A spraying robot's arm rocks on a level shaft between two cheeks, and this is the right one. From the shaft's axis and the arm's middle plane: the turntable's top is 100 mm below, its rim 175 mm from the upright axis that crosses the shaft's middle; the arm sweeps out to 82 mm; a taper roller bearing, 62 mm outside, lies from 119 to 137 mm, with a 62 × 8 mm seal on its arm side and a 94 mm cap closing at 142 mm. A spring post with an 84 × 26 mm foot stands 51 mm above the axis, centred 125 mm out and 5 mm back, and pulls up with 1.3 kN, a 34 × 86 mm guard strip covers the rear edge, and the bearing passes on up to 5.6 kN; 24 are wanted yearly.

The stack in the bore sets the thickness: seal, bearing, shim and the cap's spigot take 31 mm of the 34 mm from 108 to 142 mm out, and the rest is clearance. One straight 62 mm bore takes them all, so it is made in a single pass.

Above the bore 20 mm of metal remains for the spring post's two M8 threads. The plate is 140 mm wide. At the bottom an 18 mm thick foot runs on to 200 mm, so that its four M10 screws stand clear of the plate and can be reached from above. The foot also reaches 14 mm inward, still 12 mm short of the swinging arm. Its outer corners lie 174 mm from the turning axis, just inside the turntable's rim. Two 8 mm dowels fix the bore's position.

Cast iron gives the bearing a stiff seat. The shape is a plain block with a foot, so at 24 a year it is milled from continuous-cast bar, with no pattern to pay for.

CAD program (OpenSCAD, mm):

```openscad
// Right cheek. The origin is the middle of the shoulder axis; the spring's post stands on its top.

$fn = 96;
eps = 0.01;

SHOULDER_Z = 760;
SEAT = 0.02;
LEAD = 0.5;
// diameter, pitch, core, clearance
M6 = [6, 1, 5, 6.6];
M8 = [8, 1.25, 6.8, 9];
M10 = [10, 1.5, 8.5, 11];
TABLE_TOP = 660;
CHEEK_IN = 108;
CHEEK_OUT = 142;
CHEEK_HALF = 70;
CHEEK_TOP = 51;
CHEEK_FOOT_IN = 94;
CHEEK_FOOT_HALF = 100;
CHEEK_FOOT_T = 18;
CHEEK_SCREWS = [for (x = [106, 130], y = [-86, 86]) [x, y]];
GUARD_SCREWS_Z = [-6, 32];
SHOULDER_BEARING = [35, 62, 18];
CAP_PCD = 80;
SPRING_X = 125;
SPRING_ANCHOR = [-5, 128];
STAND_SCREW_Y = 32;
SIDES = [-1, 1];

CHEEK_BASE = TABLE_TOP - SHOULDER_Z;
CHEEK_MID = (CHEEK_IN + CHEEK_OUT) / 2;
CHEEK_DOWELS = [for (side = SIDES) [CHEEK_MID, side * 50]];
STAND_SCREWS = [for (side = SIDES) [SPRING_X, SPRING_ANCHOR[0] + side * STAND_SCREW_Y]];

// Holes start at the origin and go down along -z.
module drill(d, depth, point = false) {
    tip = point ? 0.3 * d : 0;
    rotate_extrude()
        polygon([[0, eps], [d / 2, eps], [d / 2, -depth], [0, -depth - tip]]);
}

// A blind hole that fits; it is drilled a little deeper.
module ream(d, depth) {
    drill(d, depth);
    drill(round(10 * (d - 0.2)) / 10, depth + 0.5, point = true);
}

// A through hole that fits, with a lead-in.
module bore(d, depth) {
    rotate_extrude($fn = 240)
        polygon([
            [0, eps], [d / 2 + LEAD + eps, eps], [d / 2, -LEAD],
            [d / 2, -depth - eps], [0, -depth - eps]
        ]);
}

module tap(size, depth) {
    drill(size[0], depth);
    drill(size[2], depth + 2 * size[1], point = true);
}

module clear(size, depth) {
    drill(size[3], depth + eps);
}

module foot_outline() {
    translate([-CHEEK_FOOT_HALF, CHEEK_BASE])
        square([2 * CHEEK_FOOT_HALF, CHEEK_FOOT_T]);
}

module cheek_outline(top_r = 5, foot_r = 8) {
    offset(r = -foot_r) offset(delta = foot_r) {
        foot_outline();
        hull() {
            translate([-CHEEK_HALF, CHEEK_BASE])
                square([2 * CHEEK_HALF, CHEEK_FOOT_T]);
            for (side = SIDES)
                translate([side * (CHEEK_HALF - top_r), CHEEK_TOP - top_r])
                    circle(top_r);
        }
    }
}

module cheek() {
    difference() {
        union() {
            translate([CHEEK_IN, 0, 0]) rotate([90, 0, 90])
                linear_extrude(CHEEK_OUT - CHEEK_IN) cheek_outline();
            translate([CHEEK_FOOT_IN, 0, 0]) rotate([90, 0, 90])
                linear_extrude(CHEEK_IN - CHEEK_FOOT_IN + eps) foot_outline();
        }

        // shoulder bearing and its cap's screws
        translate([CHEEK_OUT, 0, 0]) rotate([0, 90, 0]) {
            bore(SHOULDER_BEARING[1] - SEAT, CHEEK_OUT - CHEEK_IN);
            for (a = [0 : 90 : 270])
                rotate([0, 0, a]) translate([CAP_PCD / 2, 0, 0]) tap(M6, 14);
        }

        // spring's post
        for (p = STAND_SCREWS)
            translate([p[0], p[1], CHEEK_TOP]) tap(M8, 13);

        // foot screws and dowels
        for (p = CHEEK_SCREWS)
            translate([p[0], p[1], CHEEK_BASE]) rotate([180, 0, 0]) clear(M10, CHEEK_FOOT_T);
        for (p = CHEEK_DOWELS)
            translate([p[0], p[1], CHEEK_BASE]) rotate([180, 0, 0]) ream(8 + SEAT, 14);

        // guard screws
        for (z = GUARD_SCREWS_Z)
            translate([CHEEK_MID, -CHEEK_HALF, z]) rotate([90, 0, 0]) tap(M8, 13);
    }
}

cheek();
```
